We need the outboard end cover of a wheel hub motor, 6,000 a year. It turns with the wheel and carries it on the outer bearing, with up to 105 N from the floor. The motor can reach 70 °C, and dust must stay out.

Datum: the rotor ring's outer end face, measured inward.
- Steel rotor ring: bore 54, outside 66. The cover closes it.
- Bearing: 28 outside, 8 wide, from 4 to 12 mm. The fixed shaft ends at 4 mm.
- Magnet ring: 54 outside, 50 inside. Its end must stop against the cover at 16 mm.
- Coils: up to 46 across, ending at 13 mm. They stand still.
- Tyre lip: an opening of 58 round the cover, reaching 4 mm outside the ring.
- Hub cap: a disc of 53 on the cover's outer face, with a 10 mm pilot 2 mm long and three M4 on a 23 mm circle.

Bearing seat and ring spigot must share one axis, or the wheel runs out. So I turn the cover from 6061-T6 and cut both in one chucking. Anodising protects it. A usual layer of 0.01 mm closes a bore by about 0.01 and thickens a spigot as much, so both are cut with that allowance, and their sizes below hold after anodising.

The spigot is 53.96, which leaves 0.04 in the ring for a retaining compound. A flange of 57 x 3 seats on the ring's end and fits inside the tyre's lip.

Aluminium grows away from a steel bearing: 11e-6 × 28 × 50 K = 0.015 mm by 70 °C. The finished seat is 27.974, so it is still tight when warm. Behind the bearing a relief of 24 x 1 keeps the turning outer race as the only contact.

Towards the motor, a rim 2 mm thick runs on for 4 mm. The magnet ring stops on it, and the coil heads stand free inside its 50 mm bore, 1 mm from the floor. The cap's pilot fits the 10 mm centre hole, and its three M4 threads go right through.

The model, in CadQuery:

```python
"""Outer cover. Z points outward from the bearing's inner end; the rotor ring's outer end face lies at z = 12.

The values named _AT are distances from the middle of the robot.
"""

import cadquery as cq

TYRE_LIP = 58
CAP_CIRCLE = 23
RING_BORE = 54
RING_AT = 153
RING_L = 55
BEARING_D = 28
BEARING_W = 8
OUTER_BEARING_AT = 196
FLANGE_T = 3
PILOT_D = 10
CAP_AT = RING_AT + RING_L + FLANGE_T
MAGNET_BORE = 50
MAGNET_AT = 160
MAGNET_L = 32
BOND = 0.04  # play of a seat for retaining compound


def chamfered(corners):
    """The (radius, z) points of a turned contour from its corners (diameter, z) or (diameter, z, chamfer)."""
    points = []
    for before, corner, after in zip(corners[-1:] + corners[:-1], corners, corners[1:] + corners[:1]):
        here = cq.Vector(corner[0] / 2, corner[1])
        cuts = [here + (cq.Vector(n[0] / 2, n[1]) - here).normalized() * corner[2] for n in (before, after)] if len(corner) > 2 else [here]
        points += [(p.x, p.y) for p in cuts]
    return points


OUTER_L = CAP_AT - OUTER_BEARING_AT
HOUSING = BEARING_D - 0.026
MAGNET_STOP = MAGNET_AT + MAGNET_L - OUTER_BEARING_AT
OUTER_TURN = [
    (RING_BORE - BOND, MAGNET_STOP, 0.5),
    (RING_BORE - BOND, OUTER_L - FLANGE_T),
    (TYRE_LIP - 1, OUTER_L - FLANGE_T),
    (TYRE_LIP - 1, OUTER_L, 0.5),
    (PILOT_D, OUTER_L, 0.5),
    (PILOT_D, BEARING_W + 1),
    (BEARING_D - 4, BEARING_W + 1),
    (BEARING_D - 4, BEARING_W),
    (HOUSING, BEARING_W),
    (HOUSING, 0, 0.5),
    (MAGNET_BORE, 0),
    (MAGNET_BORE, MAGNET_STOP, 0.3),
]

cover = (
    cq.Workplane("XZ")
    .polyline(chamfered(OUTER_TURN))
    .close()
    .revolve(360, (0, 0, 0), (0, 1, 0))
    .faces(">Z")
    .workplane(origin=(0, 0, OUTER_L))
    .polarArray(CAP_CIRCLE / 2, 0, 360, 3)
    .hole(4)  # M4
)

result = cover
```
